Design the hub that joins two folding blades to a drone's motor. It passes on 90 N of lift and 3.8 N m, and each blade pulls outward with about 1,060 N at full speed.

Below, the motor's flat top has a round pilot, 15 mm across and 2 mm high, and four M3 threads on a 20 mm circle at 45° to the blade line. The blades pivot 37.5 mm either side of the axis. Each root is 22 mm across; with washers and spring it needs 11.5 mm of height. It turns on an 8 mm sleeve clamped by an M5 screw from above. A separate top plate lies over hub and roots and holds the sleeve's upper end. The blades must swing at least 90° either way for packing. It flies in rain. 400 a year.

The blades' pull never reverses but comes with every flight, so I choose 7075 and mill the hub from solid, then anodise it.

In side view it is a block with two low arms. The middle is 19.5 mm high and carries the top plate. Outside 23 mm from the axis the arms drop to 8 mm, which leaves exactly the 11.5 mm for the root's stack. The root reaches in to 26.5 mm, so it turns 3.5 mm clear of the block.

Each sleeve stands in a seat 8 mm across and 1.5 mm deep. The other 6.5 mm of the arm is M5 thread. With the top plate sharing the pull, an arm takes about 530 N; over some 87 mm² at the pivot that is 6 MPa, before bending by lift.

A 15.05 mm bore centres the hub on its pilot. The four M3 heads are sunk to 13.5 mm, below the top plate.

The model, in build123d:

```python
"""Prop hub."""

import math
from build123d import *

CLEAR = {2: 2.3, 2.5: 2.7, 3: 3.2, 4: 4.3, 5: 5.3, 6: 6.4}
LEAD_IN = 0.5
SHAFT_HEAD_D = 15
SHAFT_HEAD = 2
HUB_PLAN = [(23, 12), (46, 6)]  # half length, half width
HUB_FLOOR, HUB_HEIGHT, HUB_CORNER = 8, 19.5, 3
HUB_SCREW_R, HUB_SCREW_SEAT, HUB_SCREW_BORE = 10, 13.5, 6
PIVOT_R, PIVOT_D = 37.5, 8
PIVOT_SEATS = (1.5, 1)
UP, DOWN = (0, 0, 1), (0, 0, -1)
ON_BASE = (Align.CENTER, Align.CENTER, Align.MIN)


def ring_of(radius, count, start=0):
    return [(radius * math.cos(math.radians(start + 360 * k / count)), radius * math.sin(math.radians(start + 360 * k / count))) for k in range(count)]


def at_height(places, z):
    return [(x, y, z) for x, y in places]


def peg(places, along, d, length, mode=Mode.ADD):
    """A round boss from each place, along a direction."""
    with Locations(*[Plane(origin=place, z_dir=along) for place in places]):
        Cylinder(d / 2, length, align=ON_BASE, mode=mode)


def drill(places, along, d, depth):
    peg(places, along, d, depth, Mode.SUBTRACT)


def block(xs, ys, zs, mode=Mode.ADD):
    with Locations((sum(xs) / 2, sum(ys) / 2, sum(zs) / 2)):
        Box(abs(xs[1] - xs[0]), abs(ys[1] - ys[0]), abs(zs[1] - zs[0]), mode=mode)


def polygon(*points, mode=Mode.ADD):
    """A polygon in the sketch, whichever way round its points are listed."""
    area = sum(a[0] * b[1] - a[1] * b[0] for a, b in zip(points, points[1:] + points[:1]))
    Polygon(*(points if area > 0 else points[::-1]), align=None, mode=mode)


HUB_SCREWS = ring_of(HUB_SCREW_R, 4, 45)
PIVOTS = [(-PIVOT_R, 0), (PIVOT_R, 0)]


def hub_plan(z):
    with BuildSketch(Plane.XY.offset(z)) as plan:
        (x0, y0), (x1, y1) = HUB_PLAN
        polygon((x0, y0), (x1, y1), (x1, -y1), (x0, -y0), (-x0, -y0), (-x1, -y1), (-x1, y1), (-x0, y0))
        fillet(plan.vertices(), HUB_CORNER)
    return plan.sketch


waist = HUB_PLAN[0][0]
with BuildPart() as hub:
    extrude(hub_plan(0), HUB_HEIGHT)
    for side in (-1, 1):
        block((side * waist, side * 3 * waist), (-waist, waist), (HUB_FLOOR, HUB_HEIGHT), Mode.SUBTRACT)
    drill(at_height(HUB_SCREWS, 0), UP, CLEAR[3], HUB_HEIGHT)
    drill(at_height(HUB_SCREWS, HUB_SCREW_SEAT), UP, HUB_SCREW_BORE, HUB_HEIGHT)
    drill([(0, 0, 0)], UP, SHAFT_HEAD_D + 0.05, SHAFT_HEAD + LEAD_IN)
    drill(at_height(PIVOTS, HUB_FLOOR), DOWN, 5, HUB_FLOOR)
    drill(at_height(PIVOTS, HUB_FLOOR), DOWN, PIVOT_D, PIVOT_SEATS[0])

result = hub.part
```
